Two vibratory feeders rattle inside a closed cabinet, and the rear wall needs a sound-absorbing layer on its inner face. That wall is a shallow sheet pan, 1,087 × 525 mm inside, with 30 mm flanges; screws go in through the two side flanges from the inside, their heads centred 18.5 mm from the sheet. The nearest machinery is 50 mm from the sheet, the air is dry and at room temperature, and 240 cabinets are built a year, with one such wall each.

The layer has no load beyond its own weight, so soft foam can be glued straight to the sheet. One rectangle, 1,060 × 510 × 10 mm, is cut from stock sheet by laser. No tool is needed for 240 a year.

It is smaller than the pan on purpose. At the sides 13.5 mm stays free, and at the top and bottom 7.5 mm, so the foam clears the bends and goes in without trimming. At 10 mm thick it ends below the screw heads, which begin about 14 mm from the sheet. The wall can be unscrewed with the foam in place.

Forty millimetres remain to the machinery. Thicker foam would absorb more low-pitched noise but would cover the screws. Whether 10 mm is enough must be measured.

The model, in OpenSCAD:

```openscad
// Back lining.

$fn = 96;

profile = 40;
feeder = [1170, 800];
box_z = 690;
box_top = 1260;
span = [feeder[0] - 2 * profile, feeder[1] - 2 * profile];
box_h = box_top - profile - box_z;
foam_t = 10;

width = span[0];

module foam() {
    size = [width - 30, foam_t, box_h - 20];
    translate([-size[0] / 2, 0, -size[2] / 2])
        cube(size);
}

foam();
```
